At the rear of a carrier, the top edge between deck and outer skin is open. Design the piece that closes it. Datum: the carrier's centre; heights are from the ground.

The rear skin is a 4 mm wall, with its outer face at x = ±1700 and y = 2840, corners of 100 mm, and its top at 1213 mm. The deck's edge runs parallel to it, 60 mm in, and the deck's top is at 1223 mm. On both sides the piece meets side panels that end at y = 2187. Their tops are at deck height too, and are bent over with an outer radius of 12 mm.

People step on it and slings drag across it, so no sharp edge. It stands outdoors. One per carrier, 12 a year.

Seat and deck are 10 mm apart in height, so a 10 mm plate laid on the skin's top is flush with the deck. I cut it from S235 by laser as one U: across the rear, round both corners, and forward to y = 2193. That leaves a 6 mm seam to the side panels and no joints at the corners, where slings would catch.

The band is 56 mm wide, which leaves 4 mm to the deck's edge. It is welded to the skin below.

A thick flat ring can't be bent over as the side panels are, so its upper outer edge is ground to an 8 mm bevel. That takes off about as much of the corner as their 12 mm bend, so the edge line carries on round the rear. But the bevel alone would leave sharp edges on top: the laser cuts the inner edge and the two ends square, and the bevel has two edges of its own. Slings and boots meet them all, so they are rounded to 2 mm before the rim is painted. Below the bevel 2 mm of upright face is left, and the rounding takes 0.8 mm of it. Only the underside's edges stay square, where neither sling nor boot reaches.

CAD program (CadQuery, mm):

```python
"""Cap rim, drawn with the rear at -y: turn it by 180 degrees about z to place it. z = 0 is its underside, 1213 above the ground."""

import cadquery as cq

HALF_W = 1700
DECK_T = 10
SEAM = 6
CORNER_R = 100
RIM_W = 56
RIM_EDGE = 8
RIM_ROUND = 2  # on every edge that a sling or boot can meet
CAP_TIP = 2840
END_SEAM_Y = 2190

back = END_SEAM_Y + SEAM / 2
x, y = HALF_W - CORNER_R, CORNER_R - CAP_TIP  # centre of the corners
inner = HALF_W - RIM_W

piece = (
    cq.Workplane("XY")
    .moveTo(-HALF_W, -back)
    .lineTo(-HALF_W, y)
    .tangentArcPoint((-x, -CAP_TIP), relative=False)
    .lineTo(x, -CAP_TIP)
    .tangentArcPoint((HALF_W, y), relative=False)
    .lineTo(HALF_W, -back)
    .lineTo(inner, -back)
    .lineTo(inner, y)
    .tangentArcPoint((x, RIM_W - CAP_TIP), relative=False)
    .lineTo(-x, RIM_W - CAP_TIP)
    .tangentArcPoint((-inner, y), relative=False)
    .lineTo(-inner, -back)
    .close()
    .extrude(DECK_T)
)

# The chamfer runs on along the tangent edges, round both corners to the ends
piece = piece.edges(">Z").edges("<Y").chamfer(RIM_EDGE)

# Above the underside, the level edges and those of the two ends are sharp; the others only part smooth faces
result = (
    piece.edges()
    .filter(lambda e: e.Center().z > 0.1)
    .filter(lambda e: abs(e.startPoint().z - e.endPoint().z) < 0.01 or e.Center().y > -back - 0.01)
    .fillet(RIM_ROUND)
)
```
